- Front cover of a driverless pallet truck, taken off whole to reach the battery. 100 a year.
- x from the centreline, y back from the front face, z from the floor.
- It stands on a deck at z 322. The deck's edge runs straight to x ±330, then at 45° to x ±400 at y 70, then back. The console above begins at z 1,045 and the side cover at y 140.
- Four M6 threads, on welded lugs and tabs behind it: x ±276, z 346 and 1,021.
- A camera's hood comes through from inside: 192 wide at z 912, narrowing to 122 at z 966. Its flange needs two M4 studs at x ±102, z 939.
- People lean on it and trolleys bump it. One person lifts it off, so at most 15 kg.

The deck's outline gives the section: a flat front, two slanted corners and two short returns. Four 45° folds in one laser-cut blank make it, and they also stiffen it, so it needs no frame behind.

I take 2 mm DC01. A bump then leaves a dent and not a crack, and the door weighs about 11 kg. At 3 mm it would be 17, too much for one person.

It ends at z 1,043 and y 138, which leaves 2 mm to the console and the side cover. The deck carries its weight while the screws go in.

The four holes are 7.5 mm for M6, because the lugs are welded on and will not be exactly on pitch. The hood's opening is 0.6 to 0.8 mm larger than the hood on each edge. The two studs are clinched in flush, so nothing stands proud outside. The door is powder coated.

CAD program (CadQuery, mm):

```python
"""Door."""

from math import radians, tan
import cadquery as cq

SIDES = (1, -1)
COVER_HOLE = 7.5  # for M6, with room for the weldment's tolerance
HALF, CORNER = 400, 70
DECK_Z, PLATE = 312, 10
DECK_TOP = DECK_Z + PLATE
SHEET = 2
BEND_R = 2
DOOR_TOP = 1043
SEAM_Y = 138
HIP = tan(radians(22.5))
VISOR_Z = 912
VISOR_H = 54
VISOR_FOOT = 96
VISOR_CROWN = 61

VISOR = cq.Workplane("XZ", origin=(0, 0, VISOR_Z))
DOOR_X = 276
DOOR_ZS = (346, 1021)
DOOR_SCREWS = [(s * DOOR_X, z) for z in DOOR_ZS for s in SIDES]
VISOR_SEATS = [(s * (VISOR_FOOT + 6), VISOR_H / 2) for s in SIDES]


def mirrored(half):
    return half + [(-x, y) for x, y in half[::-1]]


def plan(inset=0):
    """The right half of the body's plan, from the front corner round to the seam."""
    return [(HALF - CORNER - inset * HIP, inset), (HALF - inset, CORNER + inset * HIP), (HALF - inset, SEAM_Y)]


def block(inset, r):
    """The plan as a solid of the door's height, with its bends rounded."""
    return (
        cq.Workplane("XY", origin=(0, 0, DECK_TOP))
        .polyline(mirrored(plan(inset)))
        .close()
        .extrude(DOOR_TOP - DECK_TOP)
        .edges("|Z and (not >Y)")
        .fillet(r)
    )


def visor_outline(more=0):
    return mirrored([(VISOR_FOOT + 2 * more, -more), (VISOR_CROWN + more, VISOR_H + more)])


result = (
    block(0, BEND_R + SHEET)
    .cut(block(SHEET, BEND_R))
    .copyWorkplane(VISOR)
    .polyline(visor_outline(0.6))
    .close()
    .cutBlind(-SHEET)
    .copyWorkplane(cq.Workplane("XZ"))
    .pushPoints(DOOR_SCREWS)
    .hole(COVER_HOLE, SHEET)
    .copyWorkplane(VISOR)
    .pushPoints(VISOR_SEATS)
    .hole(4, SHEET)
)
```
